Please design the work table of a small soldering station: a plate on which fixtures are changed by hand.

It sits on two cheeks of a saddle, each 8 mm wide and 70 mm long. Their M4 threads are 52 mm left and right and 25 mm fore and aft of the saddle's middle. A fixed cover strip runs between the cheeks, 1 mm below their tops, so nothing may stick out underneath.

Fixtures are held by four M5 screws, 50 mm apart across and 100 mm along, which reach 5.5 mm into the table. They are located by two 6 mm pins, 12.5 mm to the right of the fixture's middle and 62.5 mm fore and aft, 4 mm long. Some fixtures must also fit 25 mm further left. Other users will bring their own, so give them a regular screw pattern.

Load 80 N. 400 a year.

A flat plate does everything here, so it is laser-cut from 6 mm 6061, 120 x 150 mm, then tapped, reamed and countersunk in a jig.

Six millimetres gives M5 threads more than seven pitches and keeps the 5.5 mm of screw inside the plate, clear of the strip. Between the cheeks, 104 mm apart, 80 N bends it about 0.02 mm, counting only the 70 mm of width that the cheeks support.

Users get 25 M5 threads on a 25 mm grid. The grid's middle is set 12.5 mm along from the saddle's. On the saddle's own middle, the M4 screws would fall 2 mm from grid holes; shifted, they lie halfway between two rows. They are countersunk, so a fixture lies flat over them.

Four reamed holes of 6.04 mm, at 12.5 mm either side of the middle, take the two pins in both positions of a fixture.

The part in build123d (millimetres):

```python
"""Table."""

from functools import cache
from build123d import *

UP = (0, 0, 1)
DOWN = (0, 0, -1)
CUT = Mode.SUBTRACT
PITCH = {3: 0.5, 4: 0.7, 5: 0.8, 6: 1, 8: 1.25}
CLEARANCE = {3: 3.4, 4: 4.5, 5: 5.5, 6: 6.6, 8: 9}
SUNK_HEAD = 2.24  # ISO 10642 head, in diameters
DOWEL_FIT = 0.02  # play all round a fixture's pin; the hole is twice this over the pin's 6 mm
CHEEK_IN = 48
CHEEK_OUT = 56
CHEEK_SCREW_S = 25
TABLE_W, TABLE_L, TABLE_T, TABLE_GRID, TABLE_SHIFT = 120, 150, 6, 25, 12.5
FIXTURE_DOWELS = [(TABLE_GRID / 2, k * 2.5 * TABLE_GRID) for k in (-1, 1)]


def outline(points, plane=Plane.XY, radius=0):
    """A face with these corners, rounded if a radius is given."""
    face = Face(Wire.make_polygon([plane.from_local_coords(p) for p in points]))
    return face.fillet_2d(radius, face.vertices()) if radius else face


def window(x0, x1, y0, y1, radius=0, plane=Plane.XY):
    return outline([(x0, y0), (x1, y0), (x1, y1), (x0, y1)], plane, radius)


def note_holes(piece, kind, size, points, along, depth, **more):
    """Keeps the piece as it was before its first hole, and the list of its holes, for the drilling programs."""
    if not hasattr(piece, "holes"):
        piece.holes, piece.blank = [], piece.part
    piece.holes += [dict(kind=kind, size=size, at=tuple(p), along=tuple(along), depth=depth, **more) for p in points]


def sink(points, along, profile):
    """Takes a body of revolution out at each point; its profile is (radius, depth) corners."""
    tool = Solid.revolve(outline([(0, 0), *profile, (0, profile[-1][1])], Plane.XZ), 360, Axis.Z)
    add([Plane(origin=p, z_dir=along).location * tool for p in points], mode=CUT)


def reamed(piece, d, points, along, depth, through=True):
    note_holes(piece, "ream", round(d, 2), points, along, depth, through=through)
    sink(points, along, [(d / 2, 0), (d / 2, depth)])


def tapped(piece, m, points, along, depth, through=True):
    """A thread at its major diameter; a blind one is drilled three pitches deeper."""
    note_holes(piece, "tap", m, points, along, depth, through=through)
    core = (m - PITCH[m]) / 2
    sink(points, along, [(m / 2, 0), (m / 2, depth)] + ([] if through else [(core, depth), (core, depth + 3 * PITCH[m])]))


def countersunk(piece, m, points, along, depth):
    note_holes(piece, "countersink", m, points, along, depth, through=True)
    head, hole = SUNK_HEAD * m / 2 + 0.02, CLEARANCE[m] / 2
    sink(points, along, [(head, 0), (hole, head - hole), (hole, depth)])


HOLES, BLANKS = {}, {}


def finished(piece):
    """The solid of a builder; its holes and its shape before drilling are kept under its id."""
    part = piece.part
    HOLES[id(part)], BLANKS[id(part)] = getattr(piece, "holes", []), getattr(piece, "blank", part)
    return part


CHEEK_SCREWS = [(ks * CHEEK_SCREW_S, ku * (CHEEK_IN + CHEEK_OUT) / 2) for ks in (-1, 1) for ku in (-1, 1)]


@cache
def make_table():
    """With an M5 grid for fixtures, and holes for their dowels.

    The origin is the middle of the underside, y to the rear; the saddle's middle lies 12.5 mm in front of it, at y = -12.5.
    """
    with BuildPart() as p:
        extrude(window(-TABLE_W / 2, TABLE_W / 2, -TABLE_L / 2, TABLE_L / 2, 3), TABLE_T, dir=UP)
        tapped(p, 5, [(i * TABLE_GRID, j * TABLE_GRID, TABLE_T) for i in range(-2, 3) for j in range(-2, 3)], DOWN, TABLE_T)
        countersunk(p, 4, [(u, s - TABLE_SHIFT, TABLE_T) for s, u in CHEEK_SCREWS], DOWN, TABLE_T)
        reamed(p, 6 + 2 * DOWEL_FIT, [(k * x, y, TABLE_T) for k in (-1, 1) for x, y in FIXTURE_DOWELS], DOWN, TABLE_T)
    return finished(p)


result = make_table()
```
